An indoor robot needs a one-piece upper cover that lifts off without tools once the load rack is removed. In mm from the floor under the robot's middle (x rearward, y right), it rests on a steel ring at 349; four welded 30 square posts at (±305.5, ±203) come through to 355, where the rack's feet bear, and the cover must stay below them. Two connector plates, 62 x 40 centred at (-134, -168) and 40 x 62 at (-270.5, -146), lie open at 352; two cameras look forward from x -414 at y ±40, 281 high; and scanners 102 wide stand at (-390, -235) and (390, 235), turned 45 degrees outward, up to 308.5 high, with their view open below 213. The cover may be 700 wide, and 1,000 are made a year.

A cover this large, at 1,000 a year, suits thermoforming: a one-sided tool costs a fraction of an injection mould. I form it from 5 mm ABS sheet and count on a 3 mm wall.

Its lower edge is at 213 mm, which leaves the scanners' view open. Most of the plan is a plain rounded rectangle. It swells only over the two scanners, with a 56 mm radius, to 890 x 580 mm overall.

The shoulder is at 315 mm, so its underside clears the scanners by 3.5 mm. From there the deck steps up to 352 mm. Even where the sheet hasn't thinned it would reach 349 + 5 = 354 mm, still below the rack's feet.

The walls lean 3 degrees and the step 14, to release from the tool, and edges are rounded to 8 mm. Openings are routed afterwards. Posts and connector plates get 3 mm of room all round, because a welded frame varies, and the cameras get windows of 46 x 30 mm.

CAD program (CadQuery, mm):

```python
"""Hood."""

import math
import cadquery as cq

LENGTH = 890
WIDTH = 580
HEIGHT = 352
POST_X, POST_Y = 305.5, 203
SKIN, EDGE_R = 3, 8  # formed wall
SIDE_Y, END_X, CORNER_R, BULGE_R, CREASE_X = 269, 424, 50, 56, 151
HOOD_Z, SHOULDER_Z, HOOD_DRAFT = 213, 315, 3  # the upright wall leans in
DECK_L, DECK_W, DECK_R, DECK_DRAFT, COVE_R = 768, 462, 14, 14, 20
CAMERA_Y, CAMERA_Z, CAMERA_WINDOW = 40, 281, (46, 30)
SOCKET_PLATE = (62, 40)
HOOD_PLAY = 3
TUBE = 30
TUBE_R = 3
SOCKET_PLATES = [(-POST_X + TUBE / 2, -146), (-134, -POST_Y + TUBE / 2)]
Z = cq.Vector(0, 0, 1)


def directions(points, k):
    """The unit directions of the sides before and after corner k."""
    before = (points[k] - points[k - 1]).normalized()
    after = (points[(k + 1) % len(points)] - points[k]).normalized()
    return before, after


def outline(corners, z):
    """A closed wire at height z through corners (u, v, radius)."""
    wire, points = cq.Workplane("XY", origin=(0, 0, z)), [cq.Vector(*c[:2]) for c in corners]
    for k, p in enumerate(points):
        before, after = directions(points, k)
        r, half = corners[k][2], before.getAngle(after) / 2
        start = p - before * (r * math.tan(half))
        end = p + after * (r * math.tan(half))
        middle = p + (after - before).normalized() * (r / math.cos(half) - r)
        wire = wire.lineTo(start.x, start.y) if k else wire.moveTo(start.x, start.y)
        wire = wire.threePointArc((middle.x, middle.y), (end.x, end.y))
    return wire.close()


def slope(degrees):
    return math.tan(math.radians(degrees))


def hood_plan(inset):
    """The hood's lower edge: a rounded rectangle that swells over the two scanners."""
    centre, r = cq.Vector(LENGTH / 2 - BULGE_R, WIDTH / 2 - BULGE_R), BULGE_R

    def lean(start, side):
        d = centre - start
        return math.atan2(d.y, d.x) + side * math.asin(r / d.Length)

    a, b = cq.Vector(END_X, 0), cq.Vector(CREASE_X, SIDE_Y)
    u, v = (cq.Vector(math.cos(t), math.sin(t)) for t in (lean(a, -1), lean(b, 1)))
    tip = a + u * ((b - a).cross(v).z / u.cross(v).z)
    half = [(END_X, -SIDE_Y, CORNER_R), (a.x, a.y, 300), (tip.x, tip.y, r), (b.x, b.y, 300)]
    return inset_corners(half + [(-x, -y, r) for x, y, r in half], inset)


def inset_corners(corners, by):
    """The corners (u, v, radius) of an anticlockwise outline, moved inward."""
    moved, points = [], [cq.Vector(*c[:2]) for c in corners]
    for k, p in enumerate(points):
        before, after = directions(points, k)
        q = p + Z.cross(before + after) * (by / (1 + before.dot(after)))
        moved.append((q.x, q.y, corners[k][2] - by * math.copysign(1, before.cross(after).z)))
    return moved


def hood_body(wall=0, below=0):
    """The hood as a solid, or with a wall the room inside it, running on below its edge."""
    top, shoulder, foot = HEIGHT - wall, SHOULDER_Z - wall, HOOD_Z - below
    spread = (HEIGHT - shoulder) * slope(DECK_DRAFT) - wall / math.cos(math.radians(DECK_DRAFT))
    body = (
        outline(hood_plan(wall - below * slope(HOOD_DRAFT)), foot)
        .extrude(shoulder - foot, taper=HOOD_DRAFT)
        .faces(">Z")
        .edges()
        .fillet(EDGE_R - wall)
    )
    x, y, r = DECK_L / 2 + spread, DECK_W / 2 + spread, DECK_R + spread
    deck = outline([(x, -y, r), (x, y, r), (-x, y, r), (-x, -y, r)], shoulder).extrude(top - shoulder, taper=DECK_DRAFT)
    body = body.union(deck)
    ledge = body.faces("|Z").faces(">Z[-2]").val()
    body = body.newObject(ledge.innerWires()[0].Edges()).fillet(COVE_R + wall)
    return body.faces(">Z").edges().fillet(EDGE_R - wall)


posts = (
    cq.Workplane("XY", origin=(0, 0, HEIGHT))
    .rarray(2 * POST_X, 2 * POST_Y, 2, 2)
    .rect(TUBE + 2 * HOOD_PLAY, TUBE + 2 * HOOD_PLAY)
    .extrude(-SKIN - 0.5)
    .edges("|Z")
    .fillet(TUBE_R + 1)
)

(end_x, end_y), (side_x, side_y) = SOCKET_PLATES
socket_l, socket_w = [size + 2 * HOOD_PLAY for size in SOCKET_PLATE]
sockets = (
    cq.Workplane("XY", origin=(0, 0, HEIGHT))
    .moveTo(end_x + SOCKET_PLATE[1] / 2, end_y)
    .rect(socket_w, socket_l)
    .moveTo(side_x, side_y + SOCKET_PLATE[1] / 2)
    .rect(socket_l, socket_w)
    .extrude(-SKIN - 0.5)
    .edges("|Z")
    .fillet(3.5)
)

windows = (
    cq.Workplane("YZ", origin=(-END_X - 10, 0, 0))
    .pushPoints([(-CAMERA_Y, CAMERA_Z), (CAMERA_Y, CAMERA_Z)])
    .rect(*CAMERA_WINDOW)
    .extrude(20)
    .edges("|X")
    .fillet(13)
)

result = hood_body().cut(hood_body(SKIN, 1)).cut(posts).cut(sockets).cut(windows)
```
